The outer body of a right prosthetic foot. It fills a shoe and cushions the step round a finished metal spring. Heights are from the floor, lengths from the vertical ankle axis.

- Spring: 46 mm wide. Its post is 36 mm long with its top at 76 mm. A toe leaf reaches 118 mm forward, its tip 7 to 10.4 mm high. A heel spur reaches 44 mm back, 35 to 39 mm high. Its bolts are fitted beforehand and need no access.
- On the post stands a coupling. A round adapter of 42 mm starts at 79.4 mm and can tilt 7 degrees each way.
- An ankle cover rests on the foot at 80 mm: an oval from 39 mm ahead to 48 mm behind, 64 mm wide.
- Shoe: foot length 230 mm, width up to 95 mm, heel 10 mm. It should look like a foot.
- Load: 1,226 N on heel or ball at every step.
- 3,000 a year.

The shell has to grip the spring without rubbing and be soft at the heel. I pour polyurethane foam round the finished spring, in a mould that parts along the foot's widest contour. The foam then fits the spring everywhere, with no gap to work loose.

Under the heel spur lie 25 mm of foam, which take the heel strike. The leaf ends 47 mm behind the toe's tip, so the toes stay soft and bend with the shoe. The sole is flat under the ball and rises to 10 mm at the heel. The rise starts with two slight bends, of 3 to 4 degrees each, and ends in an 80 mm radius.

On top, a well bares the post: 42 mm wide at the spring and 50 mm at the rim. A tilted adapter therefore meets soft foam at most. The rim at 80 mm carries the ankle cover. A cleft parts the big toe from the others, and three shallow creases mark the rest. The foam's life under repeated steps needs a bench test.

The model, in CadQuery:

```python
"""Foot shell."""

import cadquery as cq

SIDES = (-1, 1)
CUFF_Z = 80
HEEL_RISE = 10
FOOT_CONTOURS = (
    (-2.5, 8.5, ((-140, -15), (-130, -29), (-100, -31), (-65, -20), (-25, -10), (15, -15), (38, -13), (46, 0), (38, 14), (15, 19), (-25, 22), (-65, 27), (-100, 27), (-124, 16), (-137, 0))),
    (4, 16, ((-160, -21), (-145, -36), (-102, -42), (-62, -35), (-22, -28), (20, -28), (47, -21), (59, 0), (47, 22), (20, 29), (-22, 32.5), (-62, 37), (-102, 37), (-134, 25), (-153, 2))),
    (13, 30, ((-165, -22), (-148, -38), (-102, -45), (-60, -41), (-20, -36.5), (22, -34), (53, -25), (66, 0), (53, 25), (22, 34), (-20, 37), (-60, 40.5), (-102, 40), (-137, 28), (-157, 3))),
    (23.5, 43, ((-152, -18), (-137, -33), (-97, -40), (-57, -38), (-18, -35.5), (22, -33), (51, -24), (63, 0), (51, 24), (22, 33), (-18, 35), (-57, 35), (-94, 31), (-124, 20), (-144, 1))),
    (35, 53, ((-115, -10), (-104, -24), (-78, -31), (-46, -34), (-13, -34.5), (22, -32), (49, -22), (59, 0), (49, 22), (22, 32), (-13, 33.5), (-46, 29), (-75, 22), (-96, 13), (-110, 2))),
    (47.5, 63, ((-80, -5), (-73, -17), (-56, -26), (-32, -31), (-6, -33.5), (23, -31.3), (46, -21), (56, 0), (46, 21), (23, 31.3), (-6, 33), (-32, 28), (-53, 20), (-68, 11), (-77, 3))),
    (64, 72, ((-56, -3), (-51, -14), (-39, -23), (-21, -29.5), (0, -33), (24, -30.3), (44, -20), (53, 0), (44, 20), (24, 30.3), (0, 32.7), (-21, 28.5), (-37, 21), (-48, 12), (-54, 5))),
    (80, 80, ((-40, -2), (-37, -12), (-29, -21.5), (-14, -29.5), (4, -32.3), (25, -29.2), (42.5, -19), (51, 0), (42.5, 19), (25, 29.2), (4, 32.3), (-14, 29.3), (-28, 22), (-35, 14.5), (-39, 7))))
SOLE = ((-180, 0), (-85, 0, 80), (-5, HEEL_RISE, 80), (80, HEEL_RISE))  # x, z, radius
TOE_GAP_X, TOE_GAP_Y = -123, -13
TOE_CREASES = ((-131, 3, 32.5), (-125, 14.5, 29.5), (-116, 25, 25.5))  # x, y, z: each crease's floor starts at height z, 8 mm behind x
SPRING_TOP = 76
SPRING_W = 46
FOOT_WELL = 42
SPRING_EDGE = ((-18, SPRING_TOP), (18, SPRING_TOP), (16, 45, 11), (44, 39, 1.5), (44, 35, 1.5), (2, 36, 30), (-70, 8.6, 60), (-118, 7, 1), (-118, 10.4, 1), (-72, 16.4, 60), (-16, 42.5, 14))


def outline(points):
    """A polygon; a third number at a corner rounds it."""
    sketch = cq.Sketch().polygon([p[:2] for p in (*points, points[0])])
    for p in points:
        if len(p) > 2:
            corner = cq.selectors.NearestToPointSelector((*p[:2], 0))
            sketch = sketch.reset().vertices(corner).fillet(p[2])
    return sketch.reset()


def row_at(rows, z):
    """The row at height z, on curves that pass through the given rows without overshoot."""
    rates = [[(v - u) / (b[0] - a[0]) for u, v in zip(a, b)] for a, b in zip(rows, rows[1:])]
    slopes = [rates[0], *([2 * p * q / (p + q) if p * q > 0 else 0 for p, q in zip(a, b)] for a, b in zip(rates, rates[1:])), rates[-1]]
    k = min(max(sum(r[0] <= z for r in rows) - 1, 0), len(rows) - 2)
    h = rows[k + 1][0] - rows[k][0]
    t = (z - rows[k][0]) / h
    return [(1 + 2 * t) * (1 - t) ** 2 * a + t * (1 - t) ** 2 * h * p + t * t * (3 - 2 * t) * b + t * t * (t - 1) * h * q
            for a, b, p, q in zip(rows[k], rows[k + 1], slopes[k], slopes[k + 1])]


def toe_cleft(x, y, z, gap, height):
    """The section of the room between two round toes."""
    sketch = cq.Sketch()
    for s in SIDES:
        sketch = sketch.arc((y + s * (gap + 5), z - height), (y + s * gap, z), (y + s * (gap + 5), z + height))
    for end in (z - height, z + height):
        sketch = sketch.segment((y - gap - 5, end), (y + gap + 5, end))
    return sketch.assemble().reset().moved(cq.Location(cq.Vector(0, 0, x)))


def foot_contour(height):
    """The contour that passes the heel at that height."""
    heel_z, toe_z, *numbers = row_at([(heel, toe, *sum(points, ())) for toe, heel, points in FOOT_CONTOURS], height)
    points = list(zip(numbers[::2], numbers[1::2]))
    toe, heel = points[0][0], max(points)[0]
    spots = [cq.Vector(x, y, toe_z + (heel_z - toe_z) * (x - toe) / (heel - toe)) for x, y in points[10:] + points[:10]]
    return cq.Wire.assembleEdges([cq.Edge.makeSpline(spots, periodic=True, parameters=list(range(len(spots) + 1)))])


def foot_outside():
    heights = [contour[1] for contour in FOOT_CONTOURS]
    levels = sorted([*heights, *((a + b) / 2 for a, b in zip(heights, heights[1:]))])
    foot = cq.Workplane(obj=cq.Solid.makeLoft([foot_contour(z) for z in levels]))
    ground = outline([*SOLE, (SOLE[-1][0], -10), (SOLE[0][0], -10)])
    foot = foot.cut(cq.Workplane("XZ", origin=(0, 60, 0)).placeSketch(ground).extrude(120))
    foot = foot.cut(
        cq.Workplane("YZ")
        .placeSketch(toe_cleft(TOE_GAP_X, TOE_GAP_Y, 16, 0.6, 26), toe_cleft(-170, TOE_GAP_Y, 12, 1.8, 10))
        .loft(ruled=True)
    )
    for x, y, root_z in TOE_CREASES:
        ends = [
            outline([(y, z, 0.8), (y + 9, z + 16), (y - 9, z + 16)]).moved(cq.Location(cq.Vector(0, 0, at)))
            for at, z in ((x + 8, root_z), (x - 30, 8))
        ]
        foot = foot.cut(cq.Workplane("YZ").placeSketch(*ends).loft(ruled=True))
    return foot


def foot_spring_blank():
    return cq.Workplane("XZ", origin=(0, SPRING_W / 2, 0)).placeSketch(outline(SPRING_EDGE)).extrude(SPRING_W)


well = cq.Solid.makeCone(FOOT_WELL / 2, (FOOT_WELL + 8) / 2, CUFF_Z - SPRING_TOP, cq.Vector(0, 0, SPRING_TOP))

result = foot_outside().cut(cq.Workplane(obj=well)).cut(foot_spring_blank())
```
